The power, signal and compressed air lines of an industrial machine plug in at one panel on its cast base. Crews connect and disconnect them at every change of site, so the panel has to stand rough plugging.

Positions are from the centre of the base's opening, across and up:
- Opening 260 x 140 mm. Six M6 threads at (±150, ±80) and (±150, 0).
- The flat face is at least 334 mm wide and runs from 116 below to 100 above the centre.
- A foam gasket, cut to the panel's outline, lies behind it.
- Motor connector at (0, 30): its body passes through, 108 x 34 mm, and four M4 screws hold it at 130 x 32 mm spacing.
- Two signal connectors and an air union, each with an M20 x 1.5 stud, at (−95, −35), (−45, −35) and (45, −35).
- An M8 earth bolt at (95, −35).
- Wet cleaning; 600 a year.

It is a flat panel full of holes, so I laser-cut it and tap the threads in a jig. Steel takes threads that see frequent plugging better than aluminium would, and zinc plating protects it from wet cleaning and keeps the earth contact bare of paint.

The thickness comes from the threads. In 5 mm an M20 x 1.5 stud gets just over three turns, so the connectors need no nuts behind the panel. The earth bolt has its own M8 thread.

The outline is 328 x 186 mm with 10 mm corners. That puts the centres of the six 6.6 mm screw holes 13 to 14 mm from the edge and covers the opening by 34 mm at each side and 23 mm above and below. The window for the motor connector is 112 x 36 mm, 2 mm clear at each end of the body and 1 mm above and below. The rim is brushed, since hands work around it.

The model, in CadQuery:

```python
"""Connector plate."""

import cadquery as cq


def corners(dx, dy, x=0, y=0):
    return tuple((x + i * dx / 2, y + j * dy / 2) for i, j in ((1, 1), (-1, 1), (-1, -1), (1, -1)))


CLEAR = {3: 3.4, 4: 4.5, 5: 5.5, 6: 6.6, 8: 9, 10: 11, 12: 13.5, 16: 17.5, 24: 26}

BRUSHED_EDGE = 0.3  # what the deburring brushes take off a sheet's rim and windows
WINDOW_R = 3
PANEL_SCREWS = (*corners(300, 160), (150, 0), (-150, 0))
MOTOR_INLET, DATA_INLET, TOOL_INLET, AIR_INLET, EARTH_BOLT = (0, 30), (-95, -35), (-45, -35), (45, -35), (95, -35)
INLET_SCREWS = corners(130, 32, *MOTOR_INLET)  # size 24B heavy-duty connector

T = 5
MOUTH = 0.3  # chamfer at the mouth of a tapped hole

window = (
    cq.Workplane("XY")
    .center(*MOTOR_INLET)
    .rect(112, 36)
    .extrude(T)
    .edges("|Z")
    .fillet(WINDOW_R)
)

plate = (
    cq.Workplane("XY")
    .rect(328, 186)
    .extrude(T)
    .edges("|Z")
    .fillet(10)
    .cut(window)
    .faces("<Z or >Z")
    .edges()
    .chamfer(BRUSHED_EDGE)
)

plate = plate.faces(">Z").workplane(origin=(0, 0, T)).pushPoints(PANEL_SCREWS).hole(CLEAR[6])

for spots, d in ((INLET_SCREWS, 4), ((DATA_INLET, TOOL_INLET, AIR_INLET), 20), ((EARTH_BOLT,), 8)):
    plate = (
        plate.faces(">Z")
        .workplane(origin=(0, 0, T))
        .pushPoints(spots)
        .cskHole(d, d + 2 * MOUTH, 90)
    )

result = plate
```
